A rear castor needs a seat on a robot's frame. From the robot's middle, its swivel axis is 425 mm back and 245 mm to the side, and its top plate bears 130 mm above the ground with four M10 screws on 105 x 80 mm. The castor sweeps a radius of 91 mm and pushes up with as much as 3.7 kN, 35 mm off its swivel axis. The seat can be welded to a side wall whose outer face is 149 mm from the centre line, and to a floor plate 31 mm above the ground.

On top of the seat go a motor drive, 245 mm to the side, and a braking resistor, 316 mm to the side. Both are 410 mm back, are held by two M4 screws 136 mm apart, and shed heat downward. There is one seat on each side of the robot, 600 a year.

One bent plate can be shelf and leg together. I use 10 mm S235, laser-cut and bent at an inside radius of 12.5 mm: the shelf is 178 mm long and 192 mm wide, the leg 109 mm high. The leg stands ahead of the castor, 6 mm clear of its sweep, and the shelf's inner edge is welded to the wall.

If the leg alone held the shelf, 3.7 kN at up to 137 mm would bend a 192 x 10 mm section to some 160 MPa. The wall edge alone would see about the same. Together they share it.

The plate is thick enough to tap M10 straight through, and it spreads the electronics' heat. The first M4 holes lie 24 mm from the leg's outer face, right at the end of the bend. Bending would pull them out of round, and their 3.3 mm tapping size is too fine to laser through 10 mm plate, so all M4 holes are drilled and tapped after bending. The resistor's holes are repeated on both sides, so one piece serves left and right.

The part in OpenSCAD (millimetres):

```openscad
// Castor shelf, drawn upside down: its top face is z = 0, and the leg points up.
// x runs to the robot's rear. The origin lies 318 behind the robot's middle,
// 245 to the side and 140 above the ground.

$fn = 96;
eps = 1;

BASE_Z = 25;
BASE_T = 6;
FLOOR = BASE_Z + BASE_T;
CASTOR_X = 425;
CASTOR_Y = 245;
CASTOR_H = 130;
CASTOR_HOLES = [105, 80];
SHELF_X = 318;
SHELF_L = 178;
SHELF_W = 192;
SHELF_T = 10;
SHELF_TOP = CASTOR_H + SHELF_T;
DRIVE_X = 410;
DRIVE_HOLES = 136;
RESISTOR_Y = 316;
SIDES = [-1, 1];  // left, right

// The corners of a hole pattern; two holes if one of its sizes is 0.
function grid(length, width, centre = [0, 0]) = [
    for (i = length == 0 ? [0] : SIDES, j = width == 0 ? [0] : SIDES)
        centre + [i * length / 2, j * width / 2]
];

// Points on an arc from angle a to angle b.
function arc(centre, r, a, b, steps = $fn / 4) = [
    for (i = [0 : steps])
        let (angle = a + (b - a) * i / steps)
            centre + r * [cos(angle), sin(angle)]
];

// Sheet bent at an inside radius r: flat along +x, leg along +y, the outer corner at the origin.
module angle_section(flat, leg, t, r) {
    bend = [r + t, r + t];
    polygon(concat(
        arc(bend, r + t, 180, 270),
        [[flat, 0], [flat, t]],
        arc(bend, r, 270, 180),
        [[t, leg], [0, leg]]
    ));
}

// Diameter and places of each set of holes
SHELF_THREADS = [
    [10, grid(CASTOR_HOLES[0], CASTOR_HOLES[1], [CASTOR_X - SHELF_X, 0])],
    [4, [for (y = [0, RESISTOR_Y - CASTOR_Y])
        each grid(DRIVE_HOLES, 2 * y, [DRIVE_X - SHELF_X, 0])]]
];

module shelf() {
    difference() {
        rotate([90, 0, 0])
            linear_extrude(SHELF_W, center = true)
                angle_section(SHELF_L, SHELF_TOP - FLOOR, SHELF_T, 1.25 * SHELF_T);
        for (thread = SHELF_THREADS, place = thread[1])
            translate([place[0], place[1], -eps])
                cylinder(d = thread[0], h = SHELF_T + 2 * eps);
    }
}

shelf();
```
